This gear drives the spinning light unit in a toy's dome. It goes on last, from below, after the unit has been soldered.

Datum: the underside of the unit's circuit board, measured downward along the shaft.

- Shaft: steel, 2 mm, knurled from 8.3 to 14.3 mm. It is soldered to the board, so leave room for the solder.
- A slip ring with a 5.4 mm bore lies under the board, 0.5 mm thick. Do not touch it.
- The motor's pinion has 10 teeth of module 0.5, shifted by +0.25, and spans 9.4 to 17 mm. Its axis is 15 mm away.
- A bearing flange lies at 16.2 mm. Keep at least 0.7 mm above it.
- The gear must pass a 27 mm hole.
- 1,400 rpm, 1.1 mN m, greased, quiet.
- 60,000 a year.

At module 0.5 and 15 mm between axes, a 10-tooth pinion calls for 50 teeth. They are shifted by -0.25 to suit the pinion, which makes the gear 25.9 mm across, so it passes the hole.

The load is tiny: 1.1 mN m at 12.5 mm is 0.09 N. Quiet running decides the material, and injection-moulded acetal runs well in grease. The rim is 2.4 mm wide, with a groove underneath that thins the web to 1.5 mm.

A slim hub, 4.8 mm across at its end, rises through the slip ring to the board and stops the press at the right height. Only the lowest 7.8 mm of the bore grips the shaft, at 1.95 mm. Above that it opens to 2.6 mm and more, which clears the solder. The foot ends 15.3 mm down, 0.9 mm above the bearing.

The model, in CadQuery:

```python
"""Rotor gear."""

import math
import cadquery as cq

DRAFT = 0.6
HUB_TOP = 83.4
ROTOR_BUSH_FLANGE = 0.7
ROTOR_FLOAT = 0.9  # room between the gear's foot and the bearing's flange
ROTOR_GEAR_Z = 86.0
ROTOR_FOOT_D = 6.5
ROTOR_HUB_D = 4.8
SLIP_T = 0.5
COVER_TOP = 97.0
BRUSH_T = 0.15
BRUSH_LEAF = 13.0
BRUSH_BEND = 12
BRUSH_CREST_R = 2.0
MODULE, BACKLASH = 0.5, 0.05
WHEEL_FORM = (-0.25, 0.9, 1.45)
ROTOR_N = 50
GEAR_W = 2.4
PIN_D = 2.0
PIN_TIGHT = 1.95


def slope(height, angle=DRAFT):
    return abs(height) * math.tan(math.radians(angle))


def polar(radius, angle):
    return radius * math.cos(math.radians(angle)), radius * math.sin(math.radians(angle))


def peg(d, root, tip, draft=DRAFT):
    """A round boss or cored hole, d across at the tip and wider toward the root."""
    return turned([(0, root), (d / 2 + slope(tip - root, draft), root), (d / 2, tip), (0, tip)])


def turned(profile):
    """A body of revolution from (radius, height) points."""
    return cq.Workplane("XZ").polyline(profile).close().revolve(360, (0, 0, 0), (0, 1, 0))


def teeth(count, z, width, form=WHEEL_FORM):
    """An involute spur gear of 20 degrees, with a tooth on +x."""
    pitch = count * MODULE / 2
    shift, addendum, dedendum = (share * MODULE for share in form)
    base, tip, root = pitch * math.cos(math.radians(20)), pitch + addendum, pitch - dedendum
    thick = math.pi * MODULE / 2 + 2 * shift * math.tan(math.radians(20)) - BACKLASH

    def involute(a):
        return math.tan(a) - a

    def half(r):
        return math.degrees(thick / (2 * pitch) + involute(math.radians(20)) - involute(math.acos(min(base / r, 1))))

    middle = (root + tip) / 2
    outline = cq.Workplane("XY", origin=(0, 0, z)).moveTo(*polar(root, -half(root)))
    for k in range(count):
        angle = k * 360 / count
        if k:
            outline = outline.lineTo(*polar(root, angle - half(root)))
        outline = (
            outline.threePointArc(polar(middle, angle - half(middle)), polar(tip, angle - half(tip)))
            .lineTo(*polar(tip, angle + half(tip)))
            .threePointArc(polar(middle, angle + half(middle)), polar(root, angle + half(root)))
        )
    return outline.close().extrude(width)


def seat_hole(d, low, high):
    """A straight bore with a lead-in at both ends."""
    return turned([(0, low), (d / 2 + 0.25, low), (d / 2, low + 0.3), (d / 2, high - 0.3), (d / 2 + 0.25, high), (0, high)])


BRUSH_RISE = BRUSH_LEAF * math.sin(math.radians(BRUSH_BEND)) + BRUSH_T - (BRUSH_CREST_R + BRUSH_T / 2) * (1 / math.cos(math.radians(BRUSH_BEND)) - 1)
ROTOR_FOOT = HUB_TOP + ROTOR_BUSH_FLANGE + ROTOR_FLOAT
SLIP_Z = COVER_TOP + BRUSH_RISE
ROTOR_BOARD_Z = SLIP_Z + SLIP_T


def make_rotor_gear():
    """Pressed on from below until its hub meets the board, once all is soldered.
    Here z runs up the shaft, and the board's underside lies at ROTOR_BOARD_Z, 100.3 mm."""
    top = ROTOR_GEAR_Z + GEAR_W
    return (
        teeth(ROTOR_N, ROTOR_GEAR_Z, GEAR_W)
        .cut(turned([(4.4, ROTOR_GEAR_Z), (4.7, ROTOR_GEAR_Z + 0.9), (10, ROTOR_GEAR_Z + 0.9), (10.3, ROTOR_GEAR_Z)]))
        .union(peg(ROTOR_FOOT_D, ROTOR_GEAR_Z, ROTOR_FOOT))
        .union(peg(ROTOR_HUB_D, top, ROTOR_BOARD_Z))
        .cut(seat_hole(PIN_TIGHT, ROTOR_FOOT, ROTOR_FOOT + 7.8))
        .cut(peg(PIN_D + 0.6, ROTOR_BOARD_Z, ROTOR_FOOT + 7.7, draft=1.5))
    )


result = make_rotor_gear()
```
